Lower half of a toy's slide-in salt-water cell. Origin: middle of the plates' thickness; y runs rearwards, z up.

- Layers: 27 × 22 mm, centred on y = 12.25, 1.65 thick. Air cathode (0.6) below, wet fabric, 25 mm wide anode (0.5) on top. Air must reach the cathode's underside.
- Tabs, 4 mm wide, run forward to y = −12: cathode at x = −10.5, anode at +10.5. Forks pinch each there, over 1.65 mm in all. Brine mustn't creep to them.
- Cover: closes at z = 0.83. Its sprung bars hang at x = ±14.95, y = 12.25, upper edges at z = −2.75.
- Holder: bulkhead y = −9.5 to −8.3, with a window x = ±2.7, z = −3 to 1. The forks' plugs sit in it at x = ±10.5, each with an opening for its tab, about 4.6 mm wide and 2 high, centred on z = 0. Floor at z = −5.55 (y = −7), falling to −5.75 (y = 12). Side rails at x = ±14.5, below z = −4.2.
- It clicks in, holds about 4 N and pulls out by hand.
- The wet cell should be visible. 100,000 yearly.

The tray needs springy catches and a see-through wall, so it is moulded in translucent PC.

The well is 27.2 mm wide and 22.1 long, and places the layers. Below it the cathode lies on six cross ribs and one middle rib over a space 3.2 mm deep. Eight slots in the floor let air in.

The tray runs forward to y = −8.3. Each tab crosses an open sump there, so brine drops in instead of following the tab. A tongue under the anode's tab fills it out to the forks' 1.65 mm.

Two clips, 1.2 mm thick and about 10 long, reach through the window and catch by 0.5 mm. Strain is 3 × 1.2 × 0.5 / (2 × 10²) = 0.9 %. Their noses slope both ways, so a pull frees them.

Two skids run 19 mm along the floor with 0.1 of play, tapered to match it, so the cell hardly tips. A hook on each side catches the cover's bar by 0.4 mm.

The part in build123d (millimetres):

```python
"""Cell tray."""

from math import radians, tan
from build123d import *

WALL = 1.2
DRAFT = 1.0
FINE_DRAFT = 0.6  # bores, and walls that guide
BULKHEAD_Y = 26.5
HOLDER_REAR = 48
HOLDER_WALL = 1.4
FLOOR_H = 23.4
PLUG_X = 10.5
PLUG_H = 30.4
CELL_Y = 36
CELL_X, CELL_L, TRAY_DEPTH = 14.8, 24.5, 5.2
CELL_NOSE = BULKHEAD_Y + WALL + 0.02 - CELL_Y  # a dry nose ahead of the plates makes the guide 20 long
SKID_PLAY = 0.1  # over and under the cell
CLIP_X, CLIP_T, CLIP_CATCH, CLIP_FOOT, CLIP_TOP = 2.6, 1.2, 0.5, -2.5, 0.5  # two clips strain 0.9% and hold the cell with 4 N
CATHODE_T, FABRIC_T, ANODE_T = 0.6, 0.8, 0.5
SQUEEZE = 0.25  # the shut cover presses the anode this far into the fabric
STACK = (CATHODE_T + FABRIC_T - SQUEEZE + ANODE_T) / 2  # half the three layers
TAB_W = 4
TAB_L = 12
LATCH_W, LATCH_HOOK, HOOK_Z, TRAY_PARTING = 4, 0.55, -2.7, -0.5  # a latch catches by 0.4 and strains under 2%
ADD, CUT = Mode.ADD, Mode.SUBTRACT
DOWN = (0, 0, -1)


def level(z, down=False):
    """A sketch plane at height z; facing down, it keeps y and mirrors x."""
    return Plane((0, 0, z), x_dir=(-1, 0, 0), z_dir=DOWN) if down else Plane.XY.offset(z)


def outline(corners, radius=0):
    with BuildSketch() as sketch:
        Polygon(*corners, align=None)
        if radius:
            fillet(sketch.vertices(), radius)
    return sketch.sketch


def oblong(x0, x1, y0, y1, radius=0):
    return outline([(x0, y0), (x1, y0), (x1, y1), (x0, y1)], radius)


def raised(plane, sketch, depth, slope=0, mode=ADD):
    """Extrudes a sketch from a plane; with a slope in degrees it narrows as it goes."""
    solids = [Solid.extrude(face, (0, 0, depth)) for face in sketch.faces()]
    if slope:
        solids = [s.draft([f for f in s.faces() if f.bounding_box().size.Z > depth / 2], Plane.XY, slope) for s in solids]
    add([s.moved(plane.location) for s in solids], mode=mode)


GUIDE_WALL = HOLDER_WALL - 0.15  # at the mouth
TAB_FROM, TAB_TO = PLUG_X - TAB_W / 2 - 0.1, PLUG_X + TAB_W / 2 + 0.1
TRAY_RIBS = 6
CLIP_BAY, CLIP_EDGE = CLIP_X + 1.2, BULKHEAD_Y - CELL_Y
SKID_YS = (CELL_NOSE + 1.2, HOLDER_REAR - CELL_Y)


def guide_inset(y):
    """From the holder's outline to a skid at y: its wall, the draft of its core, and the play."""
    return GUIDE_WALL + (HOLDER_REAR - CELL_Y - y) * tan(radians(FINE_DRAFT)) + SKID_PLAY


floor, band, middle = WALL - TRAY_DEPTH, -STACK - 0.9, CELL_L / 2
with BuildPart() as tray:
    raised(level(band), oblong(-CELL_X, CELL_X, CELL_NOSE, CELL_L, 1), STACK - band)
    raised(level(band, True), oblong(0.6 - CELL_X, CELL_X - 0.6, CELL_NOSE + 0.1, CELL_L - 0.1, 1), TRAY_DEPTH + band, DRAFT)
    raised(level(-STACK), oblong(WALL - CELL_X, CELL_X - WALL, WALL, CELL_L - WALL), 2 * STACK, mode=CUT)
    raised(level(-STACK, True), oblong(1.8 - CELL_X, CELL_X - 1.8, 1.4, CELL_L - 1.4), -STACK - floor, DRAFT, CUT)
    step = (CELL_L - 2.8) / (TRAY_RIBS + 1)
    for k in range(1, TRAY_RIBS + 1):  # the cathode lies on ribs, with air all round them
        raised(level(floor), oblong(-11, 11, 1.4 + k * step - 0.6, 1.4 + k * step + 0.6), -STACK - floor, DRAFT)
        if k > 2:
            for side in (1, -1):
                raised(level(-TRAY_DEPTH), oblong(side * 2, side * 10, 1.4 + (k + 0.5) * step - 0.6, 1.4 + (k + 0.5) * step + 0.6), WALL, mode=CUT)
    raised(level(floor), oblong(-0.6, 0.6, 1, CELL_L - 1), -STACK - floor, DRAFT)
    for down in (False, True):
        raised(level(TRAY_PARTING, down), oblong(-CLIP_BAY, CLIP_BAY, CELL_NOSE - 1, 0), TRAY_DEPTH, -DRAFT, CUT)
    edge, peak = CLIP_X + 0.1, CLIP_X + 0.1 + CLIP_CATCH
    clip = [(CLIP_X - CLIP_T, 0.5), (CLIP_X, 0.5), (CLIP_X, CLIP_EDGE + 0.1), (peak, CLIP_EDGE - 0.62), (peak, CLIP_EDGE - 0.9), (edge - 0.5, CLIP_EDGE - 3), (CLIP_X - CLIP_T, CLIP_EDGE - 3)]
    for side in (1, -1):  # a clip, a skid, and a sump that the tab bridges, so that brine can't creep to the contact
        raised(level(CLIP_FOOT), outline([(side * x, y) for x, y in clip]), CLIP_TOP - CLIP_FOOT)
        skid = [(y, FLOOR_H + guide_inset(y) - PLUG_H) for y in SKID_YS]
        raised(Plane.YZ.offset(side * 12.3 - 0.6), outline([*skid, *((y, 0.2 - TRAY_DEPTH) for y in reversed(SKID_YS))]), 1.2)
        raised(level(STACK, True), oblong(side * (CLIP_BAY + 1.3), side * (CELL_X - 1.75), CELL_NOSE + 1.3, 0), STACK - floor, DRAFT, CUT)
    raised(level(-STACK), oblong(-TAB_TO, -TAB_FROM, CELL_NOSE - 1, WALL), 2 * STACK, mode=CUT)
    raised(level(STACK - ANODE_T), oblong(TAB_FROM, TAB_TO, CELL_NOSE - 1, WALL), ANODE_T, mode=CUT)
    backing = [(CELL_NOSE + 0.1, -STACK), (CELL_NOSE + 0.1, STACK - ANODE_T), (-TAB_L, STACK - ANODE_T), (-TAB_L, 0.4 - STACK), (0.6 - TAB_L, -STACK)]
    raised(Plane.YZ.offset(TAB_FROM + 0.1), outline(backing), TAB_W)  # backs the anode's tab
    for side in (1, -1):  # hooks for the cover's latches
        raised(Plane.XZ.offset(-middle - LATCH_W / 2), outline([(side * x, z) for x, z in ((CELL_X - 0.8, HOOK_Z), (CELL_X + LATCH_HOOK, HOOK_Z), (CELL_X + LATCH_HOOK, HOOK_Z + 0.5), (CELL_X - 0.05, TRAY_PARTING), (CELL_X - 0.8, TRAY_PARTING))]), LATCH_W)

result = tray.part
```
